At a toy arm's elbow three ABS pieces turn about one steel axle, and since the axle is 3 mm hexagon bar, this part must give them something round to turn on. Outward from the arm's middle plane, the forearm lies from 6.3 to 9.1 mm, a levelling bracket from 9.4 to 11.9 mm and the upper arm's cheek from 12.2 to 15 mm, all with 6.4 mm holes; a gear on the same axle ends at the middle plane, and the axle itself ends at 14 mm. The part stays on the axle by itself, keeps the forearm from moving inward and carries up to about 40 N when the drive slips; the yearly need is 50,000.

All three holes are alike, so one long journal serves them. It runs from 6.2 to 14.1 mm and tapers with the mould's draft from 6.28 to 6.11 mm. The tight end is at the forearm, where the play is 0.12 mm. There the hole's lead-in leaves 2.5 mm to bear, and 40 N on 6.2 × 2.5 mm presses with 2.6 MPa. The cheek has the shorter seat: the journal ends 0.9 mm inside its outer face, and less the lead-ins only 1.3 mm bears, so 40 N on 6.1 × 1.3 mm presses with 5 MPa at most. Acetal bears both on ABS without grease, since the arm stands still while the drive slips.

A flange 9 mm across stands 0.1 mm inside the forearm and stops it moving inward. Behind the flange a sleeve runs back to 0.1 mm from the gear. It adds length for the hexagon bore, which grips the axle from there to 7.3 mm, where the bar's corners bite in. Further out the bore opens to 3.7 mm and clears the axle. So the journal isn't stretched by the press fit over most of its length. Only its first 1.1 mm, under the forearm, swells by about 0.05 mm, which still leaves about 0.07 mm of play there. The two bores are cored from opposite ends.

CAD program (build123d, mm):

```python
"""Elbow bush."""

from math import acos, cos, radians, sin, sqrt, tan
from build123d import *

def polar(radius, angle, about=(0, 0)):
    return about[0] + radius * cos(radians(angle)), about[1] + radius * sin(radians(angle))


DRAFT = 0.6
LEAD_IN = 0.3
PLAY = 0.1
PRESS = 0.04
HEX = 3
HEX_CLEAR = 1.9
CHEEK_N = (12.2, 15)
HEAD_N = (6.3, 9.1)
CUT = Mode.SUBTRACT
SIDE = Rot(90, 0, 0)  # stands a sketch upright, so that its y becomes z


def outline(*corners):
    """A polygon; a third number rounds that corner."""
    ends = []
    for before, corner, after in zip(corners[-1:] + corners, corners, corners[1:] + corners):
        point = Vector(*corner[:2])
        if len(corner) < 3:
            ends.append([point])
            continue
        back, on = (Vector(*before[:2]) - point).normalized(), (Vector(*after[:2]) - point).normalized()
        half, radius = acos(back.dot(on)) / 2, corner[2]
        ends.append([point + back * radius / tan(half), point + (back + on).normalized() * (radius / sin(half) - radius), point + on * radius / tan(half)])
    edges = []
    for here, then in zip(ends, ends[1:] + ends):
        edges += [Edge.make_three_point_arc(*here)] if len(here) > 1 else []
        edges.append(Edge.make_line(here[-1], then[0]))
    face = Face(Wire(edges))
    return face if face.normal_at().Z > 0 else -face


def disc(radius, at=(0, 0)):
    return Face(Wire.make_circle(radius, Plane((*at, 0))))


def hexagon(flats, *corner):
    return outline(*((*polar(flats / sqrt(3), 60 * k), *corner) for k in range(6)))


def prism(sketch, z0, z1, draft=None):
    """The sketch at z0, extruded to z1 and narrowing that way by the draft, which walls of up to 3 mm go without."""
    draft = (DRAFT if abs(z1 - z0) > 3.001 else 0) if draft is None else draft
    solids = []
    for face in (f for s in (sketch if isinstance(sketch, list) else [sketch]) for f in s.faces()):
        solid = extrude(Pos(0, 0, z0) * face, abs(z1 - z0), dir=(0, 0, z1 - z0), mode=Mode.PRIVATE, clean=False).solid()
        walls = [f for f in solid.faces() if abs(f.normal_at().Z) < 0.5]
        solids.append(solid.draft(walls, Plane((0, 0, z0), z_dir=(0, 0, z1 - z0)), draft) if draft else solid)
    return solids[0] if len(solids) == 1 else Compound(solids)


def pad(sketch, z0, z1, draft=None):
    add(prism(sketch, z0, z1, draft).solids())


def pocket(sketch, mouth, bottom, draft=None):
    add(prism(sketch, mouth, bottom, draft).solids(), mode=CUT)


def turned(*profile, at=(0, 0)):
    """A profile in (radius, z), revolved."""
    return Pos(*at) * revolve(SIDE * outline(*profile), Axis.Z, mode=Mode.PRIVATE).solid()


def drafted(z0, z1):
    return abs(z1 - z0) * tan(radians(DRAFT)) if abs(z1 - z0) > 3.001 else 0


def hole(radius, mouth, bottom, *places, draft=True):
    """Cored holes with a lead-in; the radius holds at the bottom."""
    wide, step = radius + draft * drafted(mouth, bottom), LEAD_IN if bottom > mouth else -LEAD_IN
    add([turned((0, mouth), (wide + LEAD_IN, mouth), (wide, mouth + step), (radius, bottom), (0, bottom), at=at) for at in places or [(0, 0)]], mode=CUT)


def peg(radius, root, tip, *places, draft=True):
    """Round pegs with a lead-in; the radius holds at the root."""
    slim, step = radius - draft * drafted(root, tip), LEAD_IN if tip > root else -LEAD_IN
    add([turned((0, root), (radius, root), (slim, tip - step), (slim - LEAD_IN, tip), (0, tip), at=at) for at in places or [(0, 0)]])


def tight_section():
    """A bore for the hexagon bar, whose corners bite into it as a knurl does."""
    return hexagon(HEX - 2 * PRESS, 0.35)


def tight_hexagon(mouth, bottom, at=(0, 0), grip=None):
    """Tight over its whole depth; if a grip is given, only that length at the bottom is tight and the rest slides."""
    inward = 1 if bottom > mouth else -1
    pocket(Pos(*at) * tight_section(), mouth, bottom, 0)
    if grip:
        pocket(Pos(*at) * hexagon(HEX + 0.02 + 2 * drafted(mouth, bottom - inward * grip), 0.1), mouth, bottom - inward * grip)
    add(turned((0, mouth), (HEX_CLEAR, mouth), (HEX_CLEAR - 0.5, mouth + inward * 0.5), (0, mouth + inward * 0.5), at=at), mode=CUT)


with BuildPart() as bush:
    pad(disc(4.5), HEAD_N[0] - 1.4, HEAD_N[0] - PLAY)
    peg(3.1, HEAD_N[0] - 1.4, PLAY)
    peg(3.14, HEAD_N[0] - PLAY, CHEEK_N[1] - 0.9)
    hole(1.85, CHEEK_N[1] - 0.9, HEAD_N[0] + 1)
    tight_hexagon(PLAY, HEAD_N[0] + 1)

result = bush.part
```
